A chain sprocket inside a rover's hull drives a wheel hub outside it through this part, 48 of which are needed a year. With the hull's outer face as zero and outward positive, the sprocket lies from -70.5 to -20.5 mm, a loose spacer from there to -9, two roller bearings of 30 mm bore from -9 to 7 and from 44 to 60, and the hub from 60 to 109; sprocket and hub have 30 mm bores with two opposite keyways for keys 8 x 7 x 45 mm, and a washer with an M8 screw clamps each from its end. At worst one wheel takes 450 N m while the chain pulls 8.2 kN sideways at -61 mm, and the bearings run in grease.

The weakest place is the end of the sprocket's key seats nearest the bearings, at -23 mm. Two seats 4 mm deep leave a core of 22 mm there. The chain bends it with 8.2 kN x 38 mm = 312 N m, which is 298 MPa, and 450 N m of torque adds 215 MPa of shear. Together that is about 480 MPa, on the cautious count of the round core alone. 42CrMo4 bar that comes hardened and tempered yields at about 750 MPa, so I turn it from that.

A 36 mm collar between the bearings sets their distance, and each inner ring is pressed against it from its own end. The journals are ground to 30.01 mm in one set-up. Under hub and sprocket the shaft is 29.97 mm, so both slide on and the bearings pass freely.

Each end stops 0.5 mm short of the part it carries. The end washer therefore clamps hub or sprocket and not the shaft. Both ends are tapped M8, 22 mm deep.

The part in build123d (millimetres):

```python
"""Axle."""

from build123d import *

RIM_DISC_T = 4
HUB_FACE = 117
HUB_RECESS = 12
JOURNAL = 30
BEARING_W = 16
INNER_BEARING = -9
OUTER_BEARING = 44
AXLE_END = 30
AXLE_COLLAR = 36
KEY_W, KEY_H, KEY_L, KEY_SUNK = 8, 7, 45, 4  # two DIN 6885 keys each in hub and sprocket: 180 MPa at the worst 450 N m, counted as one and a half keys
SPROCKET_AT = -20.5
SPROCKET_L = 50
HUB_KEY_AT = 84
PITCH = {2.5: 0.45, 3: 0.5, 4: 0.7, 5: 0.8, 6: 1, 8: 1.25, 10: 1.5}
DOWN = (Align.CENTER, Align.CENTER, Align.MAX)
FLIP = Rot(180, 0, 0)


def frame(origin, z, x):
    return Plane(origin, x, z).location


def outline(*corners):
    """A polygon. A third number chamfers that corner; a negative one rounds it."""
    points = [c[:2] for c in corners]
    area = sum(a[0] * b[1] - b[0] * a[1] for a, b in zip(points, points[1:] + points[:1]))
    with BuildSketch() as sketch:
        Polygon(*(points if area > 0 else points[::-1]), align=None)
        for x, y, size in (c for c in corners if len(c) == 3):
            corner = sketch.vertices().sort_by_distance((x, y, 0))[0]
            chamfer(corner, size) if size > 0 else fillet(corner, -size)
    return sketch.sketch


def section(*corners):
    """Half a section through a round piece, as radius and z."""
    return Plane.XZ * outline(*corners)


def drill(places, d, depth, above=0):
    """Holes that go down from each place."""
    with Locations(*[place * Pos(0, 0, above) for place in places]):
        Cylinder(d / 2, depth + above, align=DOWN, mode=Mode.SUBTRACT)


def tap(places, thread, depth, above=0, runout=3):
    """Blind threads, with the core hole so many pitches deeper."""
    drill(places, thread, depth, above)
    drill(places, thread - PITCH[thread], depth + runout * PITCH[thread])


HUB_AT = OUTER_BEARING + BEARING_W
KEYS = (SPROCKET_AT - SPROCKET_L / 2, HUB_KEY_AT)
AXLE_TOP = HUB_FACE + RIM_DISC_T - HUB_RECESS


def key_seats(z):
    return [frame((side * (AXLE_END / 2 - KEY_SUNK), 0, z), (side, 0, 0), (0, 0, 1)) for side in (1, -1)]


def key_outline():
    with BuildSketch() as sketch:
        SlotOverall(KEY_L, KEY_W)
    return sketch.sketch


end, journal, low, high = AXLE_END / 2 - 0.015, JOURNAL / 2 + 0.005, SPROCKET_AT - SPROCKET_L + 0.5, AXLE_TOP - 0.5
with BuildPart() as axle:
    revolve(section((0, low), (end, low, 1), (end, INNER_BEARING - 1), (journal, INNER_BEARING), (journal, INNER_BEARING + BEARING_W),
                    (AXLE_COLLAR / 2, INNER_BEARING + BEARING_W), (AXLE_COLLAR / 2, OUTER_BEARING), (journal, OUTER_BEARING),
                    (journal, HUB_AT - 1), (end, HUB_AT), (end, high, 1), (0, high)), Axis.Z)
    tap([Pos(0, 0, high), Pos(0, 0, low) * FLIP], 8, 22)
    for seat in (seat for z in KEYS for seat in key_seats(z)):
        extrude(seat * key_outline(), KEY_H, mode=Mode.SUBTRACT)

result = axle.part
```
